We need the support that a removable serving tray rests on, at the top of a robot's stainless rack. 300 a year.

The tray drops in from above. Its rim is 450 x 350 mm with 48 mm corner radii. The edge is rolled under to a 4 mm bead; from 4 to 11 mm inside the edge the rim's underside is flat, 0.6 mm below its top. Then the wall goes down, leaning 20 degrees inward. The tray must not slide off in any direction, and lifts out by hand.

Below are two level rails of 12 mm square stainless tube, running fore and aft, 442 mm apart between centre lines and 180 mm long. The tray's middle is 5 mm ahead of theirs. The support is welded to them.

It carries 50 N, at worst all on the front edge. Food and cleaning agents get on it, and it sits far forward, so keep it light.

A closed frame under the flat of the rim supports the tray all round and locates it too, because the bead hangs outside it. The tray can shift only about 0.5 mm before the bead touches.

I bend it from 10 x 1.5 mm tube in 304, which welds to the rails, resists cleaning agents and weighs less than bar. Its centre line is 8.5 mm inside the tray's edge: 433 x 333 mm, with 39.5 mm corner radii that keep the same distance round the corners. There the tube's top meets the flat, and about 1.5 mm remain to the sloping wall.

The ends meet in the middle of the back side with a 1 mm gap, which is welded shut and polished.

The front stands 81 mm beyond the rails' ends. With 50 N on it, each side bears 25 x 81 / 75 = 27 MPa, far below yield.

The model, in build123d:

```python
"""Tray ring."""

from build123d import *

TRAY_CORNER = 20
UPPER_TRAY = (450, 350, 40, 28)
RING_D = 10
RING_WALL = 1.5
RING_IN = 8.5
RING_GAP = 1
RING_X, RING_Y, RING_R = UPPER_TRAY[0] / 2 - RING_IN, UPPER_TRAY[1] / 2 - RING_IN, TRAY_CORNER + UPPER_TRAY[3] - RING_IN
RING = [(RING_GAP / 2, RING_Y), (RING_X, RING_Y), (RING_X, -RING_Y), (-RING_X, -RING_Y), (-RING_X, RING_Y), (-RING_GAP / 2, RING_Y)]

with BuildPart() as ring:
    with BuildLine() as path:
        FilletPolyline(*RING, radius=RING_R)
    with BuildSketch(Plane((RING_GAP / 2, RING_Y, 0), z_dir=(1, 0, 0))):
        Circle(RING_D / 2)
        Circle(RING_D / 2 - RING_WALL, mode=Mode.SUBTRACT)
    sweep(path=path.wire())

result = ring.part
```
